This part closes one end of a submerged slider beam, ties it to its hanger plate and holds the belt tensioner. Datum: beam end, top centre; Y points into the beam, Z up.

- Beam: channel 200 x 50 mm, 5 mm walls, open below.
- Hanger plate on top: M6 screws at X ±84, Y −16 and +13; the second pair passes through the beam wall.
- Tensioner fork: 28.6 wide, 26 high, pulley axis at Y 10, Z −29.8, back face at Y −18. An M5 jack screw pulls it toward −Y, with a 2.5 mm jam nut behind the fork.
- At Y 25, facing the carriage: M4 buffers at X ±35, Z −43, and a limit sensor at X 68, Z −44 with M3 screws 24 mm apart.

The belt pulls up to 250 N. The hanger lifts with 400 N, 190 mm outside the beam. Sea water and sand; five a year.

Everything here must line up with the beam, so one milled 6061-T6 block does it all: a 32 mm long head outside the beam and a 25 mm spigot inside. The spigot is 188.4 mm wide in a 190 mm channel, which leaves 0.8 mm each side for a raw section. It is anodised.

The fork slides in a 29 mm slot, open below so that sand falls out. The slot ends in an 8 mm wall that takes the jack screw. Behind the fork are 6 mm; less the jam nut, 3.5 mm remain for take-up.

If the outer screw pair took the hanger's load alone, it would carry 400 × 215 / 41 = 2.1 kN, about 1 kN a screw. Those threads are 17 mm deep.

Two 51 x 42 mm pockets from below remove metal under a roof 11 mm thick in the head and 6 mm in the spigot, whose top lies under the beam's wall. They leave 10 mm walls beside the slot and behind the buffers.

CAD program (build123d, mm):

```python
"""Idler block."""

from build123d import *

BEAM_W = 200
BEAM_H = 50
BEAM_WALL = 5
BEAM_TOP = 695
HEAD, SPIGOT, SPIGOT_PLAY = 32, 25, 0.8
HANGER_X = 84
HANGER_ROWS = (-16, 13)
RAIL_DROP = 14
RAIL_Z = BEAM_TOP - BEAM_WALL - RAIL_DROP
BUFFER_X = 35
BUFFER_DROP = 43
SENSOR_X = 68
SENSOR_DROP = 44
SENSOR_SCREW = 12
POCKET_X = 50
POCKET_Y = 6
POCKET = (51, 42)
POCKET_ROOF = 11
SLOT_W = 29
SLOT_ROOF = 16.6
END_WALL = 8
BLOCK_UNDER = 21
CAR_Z = RAIL_Z - BLOCK_UNDER
BELT_T = 1
PULLEY_OD = 18.25
AXLE_Z = CAR_Z + PULLEY_OD / 2 + BELT_T + 0.075
AXLE_DROP = BEAM_TOP - AXLE_Z
PITCH = {3: 0.5, 4: 0.7, 5: 0.8, 6: 1, 8: 1.25, 10: 1.5, 16: 1}
CORE = {3: 2.5, 4: 3.3, 5: 4.2, 6: 5, 8: 6.8, 10: 8.5, 16: 15}
CLEAR = {3: 3.4, 4: 4.5, 5: 5.5, 6: 6.6, 8: 8.4, 10: 10.5}
UNDER = (Align.CENTER, Align.CENTER, Align.MAX)
RIGHT = (1, 0, 0)
NEAR = (0, -1, 0)
UP = (0, 0, 1)
SIDES = (1, -1)


def at(point, way, x=None):
    """A place whose +Z points along way: the mouth of a hole, or the seat of a screw."""
    return Location(Plane(origin=point, z_dir=way, x_dir=x))


def sunk(places, depth):
    return [p * Pos(0, 0, -depth) for p in places]


def drill(places, d, depth):
    with Locations(*places):
        Cylinder(d / 2, depth, align=UNDER, mode=Mode.SUBTRACT)


def tap(places, m, depth):
    """A blind thread, with the tap drill's hole below it."""
    drill(places, m, depth)
    drill(places, CORE[m], depth + 2.5 * PITCH[m])


SENSOR_SCREWS = [Pos(s * SENSOR_SCREW, 0, 0) for s in SIDES]


def hanger_screws(way):
    """On an end block whose spigot points along way x Y."""
    return [at((s * HANGER_X, way * y, 0), UP) for y in HANGER_ROWS for s in SIDES]


def buffers(way):
    return [at((s * BUFFER_X, way * SPIGOT, -BUFFER_DROP), (0, way, 0)) for s in SIDES]


def sensor(way):
    return at((SENSOR_X, way * SPIGOT, -SENSOR_DROP), (0, way, 0), RIGHT)


def end_block(way, wall):
    """What both ends share: a head, a spigot that enters the beam along way x Y, the pulley's slot, two pockets, and seats for buffers and sensor."""
    with BuildPart() as block:
        with Locations((0, -way * HEAD / 2, 0)):
            Box(BEAM_W, HEAD, BEAM_H, align=UNDER)
        with Locations((0, way * SPIGOT / 2, -BEAM_WALL)):
            Box(BEAM_W - 2 * (BEAM_WALL + SPIGOT_PLAY), SPIGOT, BEAM_H - BEAM_WALL, align=UNDER)
        chamfer(block.edges().filter_by(Axis.Z).group_by(Axis.Y)[-(way > 0)], 1)
        with BuildSketch(Plane.XY.offset(-SLOT_ROOF)):
            with Locations((0, way * (wall + 5))):
                RectangleRounded(SLOT_W, 2 * (HEAD + 5), 5.5)
        extrude(amount=-BEAM_H, mode=Mode.SUBTRACT)
        with BuildSketch(Plane.XY.offset(-POCKET_ROOF)):
            with Locations(*[(s * POCKET_X, -way * POCKET_Y) for s in SIDES]):
                RectangleRounded(*POCKET, 5.5)
        extrude(amount=-BEAM_H, mode=Mode.SUBTRACT)
        head, spigot = hanger_screws(way)[:2], hanger_screws(way)[2:]
        tap(head, 6, 17)
        tap(sunk(spigot, BEAM_WALL), 6, 12)
        drill(buffers(way), 4, 12)
        tap([sensor(way) * hole for hole in SENSOR_SCREWS], 3, 6.5)
    return block.part


with BuildPart() as block:
    add(end_block(1, END_WALL))
    drill([at((0, -HEAD, -AXLE_DROP), NEAR)], CLEAR[5], END_WALL)

result = block.part
```
